- **Needed:** 50,000 a year, as the loose cover of a round sample dish. It keeps dust out, slows drying and shows the contents from above.
- **Datum:** the bench under the closed dish, and the dish's axis.
- **Dish below:** round rim with its top at 19 mm height, on a 57.8 mm circle. The wall is 60 mm across at most, just under the rim, and 59.3 mm at 8 mm height. Leave the lowest 7 mm free for fingers.
- **Fit:** goes on at any angle and turns freely, even with both pieces 1% off size.
- **Dish above:** another dish may stand on top, on a flat foot ring of 51.7 to 54.9 mm diameter, with 2 N.
- **Room:** a cell 78 mm square and 25 mm high.
- **Mass:** 45 g at most.
- **Upside down:** must not rock on a bench.
- **Care:** brush, ethanol, bleach; 30 K rinse steps; dry air at 160 °C, changing by 4 K a minute.

A plain cap does the whole job: its ceiling sits on the rim and its skirt keeps it there. It is pressed, mouth up, in clear soda-lime glass, which stands the oven where the common clear plastics soften.

The bore is 62.3 mm at the ceiling, 2.3 mm over the dish. Errors of 1% in opposite directions take 1.2 mm of that, so it still turns. The bore widens to 63 mm at the mouth, which releases the plunger and helps the lid find the dish.

With 3 mm from ceiling to shoulder, the closed height is 22 mm. The 14 mm overall height brings the skirt down to 8 mm above the bench, clear of the fingers.

The top is sunk 0.5 mm inside a 60 mm circle. Upturned, the lid stands on the ring outside it, and the next dish's foot fits within. A 3 mm skirt and a 2.5 mm panel keep the mass near 40 g.

The part in CadQuery (millimetres):

```python
"""Lid. Mouth up, as it is pressed; z = 0 is the shoulder, which in use is on top, 22 above the bench."""

from math import cos, radians, sin, tan
import cadquery as cq

DRAFT = 2  # both walls lean out toward the mouth
RAMP_W = 1.2  # slope into the lid's panel
RAMP_R = 1
CORNER_R = 1.5
LID_D = 69
LID_H = 14
LID_WALL = 3
LID_TOP = 3  # from shoulder to ceiling
SHOULDER_R = 3
PANEL_D = 60
PANEL_DEPTH = 0.5  # upturned, the lid stands on its shoulder without rocking


def cup_section(d, h, wall, floor, heel_r, recess_d, recess):
    """Half section of a pressed cup, mouth up: recessed bottom, drafted wall, round rim."""
    bead = cq.Vector(d / 2 - wall / 2, h - wall / 2)
    across = cq.Vector(cos(radians(DRAFT)), -sin(radians(DRAFT))) * (wall / 2)
    rise = cq.Vector(tan(radians(DRAFT)), 1)
    outer, inner = bead + across, bead - across
    heel, corner = outer - rise * outer.y, inner - rise * (inner.y - floor)
    step = [cq.Vector(recess_d / 2 - RAMP_W, recess), cq.Vector(recess_d / 2, 0)]
    section = (
        cq.Workplane("XZ")
        .polyline([inner, corner, (0, floor), (0, recess), *step, heel, outer])
        .threePointArc((bead.x, h), inner)
        .close()
        .val()
    )
    for point, radius in zip((heel, corner, *step), (heel_r, CORNER_R, RAMP_R, RAMP_R)):
        nearest = cq.selectors.NearestToPointSelector((point.x, 0, point.y))
        section = section.fillet2D(radius, cq.Workplane(obj=section).vertices(nearest).vals())
    return section


lid = (
    cq.Workplane("XZ")
    .add(cup_section(LID_D, LID_H, LID_WALL, LID_TOP, SHOULDER_R, PANEL_D, PANEL_DEPTH))
    .toPending()
    .revolve(360, (0, 0, 0), (0, 1, 0))
)

result = lid
```
